- Seals the flat cover of an outdoor camera head's upright against rain and hose jets.
- Lies in a groove of the cover, 0.68 mm deep. The cover's three screws pull it down until metal meets metal.
- Datum: the tilt axis is at (0, 67); Y is across, Z up.
- The groove runs from 0.08 mm inside to 1.5 mm outside this loop: up the sides at y ±20.5, and over the top on R20.5 about the tilt axis. Lower corners: (-20.5, 21.7), (-15, 19), (-15, 13.5), (15, 13.5), (15, 18.7) and (20.5, 28), rounded R3.
- At the top, the loop dips round a screw boss of R3.5 at (4.4, 82.4), whose parallel sides run up to the arc, leaning 16° toward +Y; R3 where they meet the arc.
- Technicians open the cover for repairs.
- 400 a year.

Three screws must close a long, winding seal, so the gasket has to be soft. I use closed-cell EPDM foam: it needs little force, stands weather and does not soak up water.

The sheet is 1 mm thick. In a groove 0.68 mm deep it is squeezed by 32% when the cover meets the metal. The groove sets that squeeze, so tightening the screws harder cannot crush the foam.

The strip is 1.5 mm wide. Its inner edge follows the loop and its outer edge the groove's wall, so it stays in place while the cover is handled.

It is one closed ring with no joint to leak, cut flat by laser from sheet. The cut follows the dip round the top boss without tooling, and a torn gasket is simply replaced.

The model, in build123d:

```python
"""Gasket, drawn flat: X and Y here are the brief's Y (across) and Z (up), and Z is the thickness."""

from math import cos, radians, sin
from build123d import *

WIDTH = 45
RADIUS = WIDTH / 2
BODY_Z = 11.5
TILT_Z = 67
WALL = 2
CORNER_R = 3
SOCKET_BOSS_TOP = 28
CORNER_SCREW_Y, CORNER_SCREW_Z = 18.5, 15.2
TOP_SCREW_R, TOP_SCREW_LEAN = 16, 16
TOP_SCREW = (TOP_SCREW_R * sin(radians(TOP_SCREW_LEAN)), TILT_Z + TOP_SCREW_R * cos(radians(TOP_SCREW_LEAN)))
SCREW_BOSS_R = 3.5
GASKET_T = 1
GASKET_W = 1.5


def cavity_outline(inset=0.0):
    """The upright's pocket, round its three screw bosses and the socket's boss."""
    side, bottom = RADIUS - WALL, BODY_Z + WALL
    boss_y, boss_z = CORNER_SCREW_Y - SCREW_BOSS_R, CORNER_SCREW_Z + SCREW_BOSS_R
    with BuildSketch() as outline:
        with BuildLine():
            ThreePointArc((side, TILT_Z), (0, TILT_Z + side), (-side, TILT_Z))
            FilletPolyline((-side, TILT_Z), (-side, boss_z + CORNER_R), (-boss_y, boss_z + 0.3), (-boss_y, bottom), (boss_y, bottom),
                           (boss_y, boss_z), (side, SOCKET_BOSS_TOP), (side, TILT_Z), radius=CORNER_R)
        make_face()
        with Locations(Pos(*TOP_SCREW) * Rot(0, 0, -TOP_SCREW_LEAN)):
            Circle(SCREW_BOSS_R, mode=Mode.SUBTRACT)
            Rectangle(2 * SCREW_BOSS_R, RADIUS, align=(Align.CENTER, Align.MIN), mode=Mode.SUBTRACT)
        fillet(outline.vertices().sort_by(Axis.Y)[-2:], CORNER_R)
        if inset:
            offset(amount=-inset)
    return outline.sketch


def gasket_outline():
    with BuildSketch() as outline:
        add(cavity_outline(-GASKET_W))
        add(cavity_outline(), mode=Mode.SUBTRACT)
    return outline.sketch


with BuildPart() as gasket:
    extrude(gasket_outline(), GASKET_T)

result = gasket.part
```
